A robot arm's hollow foot is open underneath, so that its wiring can be reached before it is bolted down. This part closes that opening and keeps fingers and loose objects away from the wires.

- It lies in a round recess in the foot, 170 mm across and 4 mm deep. The opening inside is 153 mm across.
- The recess has four M3 threads on a 161 mm circle, at 45° to the foot's sides.
- The foot then stands on a flat plate. Nothing may stand out of the recess, including button heads 1.65 mm high.
- It carries no load but its own weight and a push by hand.
- Dry side of a kitchen machine, 0 to 45 °C.
- 300 a year.

A flat disc does this job, so I laser cut it from 5052-H32 sheet, with no tool to pay for and no bends.

Thickness comes from the recess. Sheet of 1.5 mm plus a 1.65 mm screw head makes 3.15 of the 4 mm, which leaves 0.85 mm above the plate below. Sheet of 2.5 mm would make 4.15 mm and hold the foot off its plate.

The disc is 169 mm across, so it has 0.5 mm of room all round and drops in without fitting. It overlaps the 153 mm opening by 8 mm on each side. The four holes are 3.4 mm on the 161 mm circle, which leaves 2.3 mm of sheet outside each. That is enough for screws that only hold a cover.

The part in build123d (millimetres):

```python
"""Base cover."""

from math import cos, radians, sin
from build123d import *

CLEAR = {2.5: 2.9, 3: 3.4, 4: 4.5, 5: 5.5, 6: 6.6, 8: 9}
COVER_D = 169
COVER_T = 1.5
COVER_SCREWS = 161


def circle_of(d, count, start):
    """Points on a screw circle."""
    return [(d / 2 * cos(a), d / 2 * sin(a)) for a in (radians(start + 360 * k / count) for k in range(count))]


with BuildPart() as cover:
    with BuildSketch():
        Circle(COVER_D / 2)
        with Locations(circle_of(COVER_SCREWS, 4, 45)):
            Circle(CLEAR[3] / 2, mode=Mode.SUBTRACT)
    extrude(amount=COVER_T)

result = cover.part
```
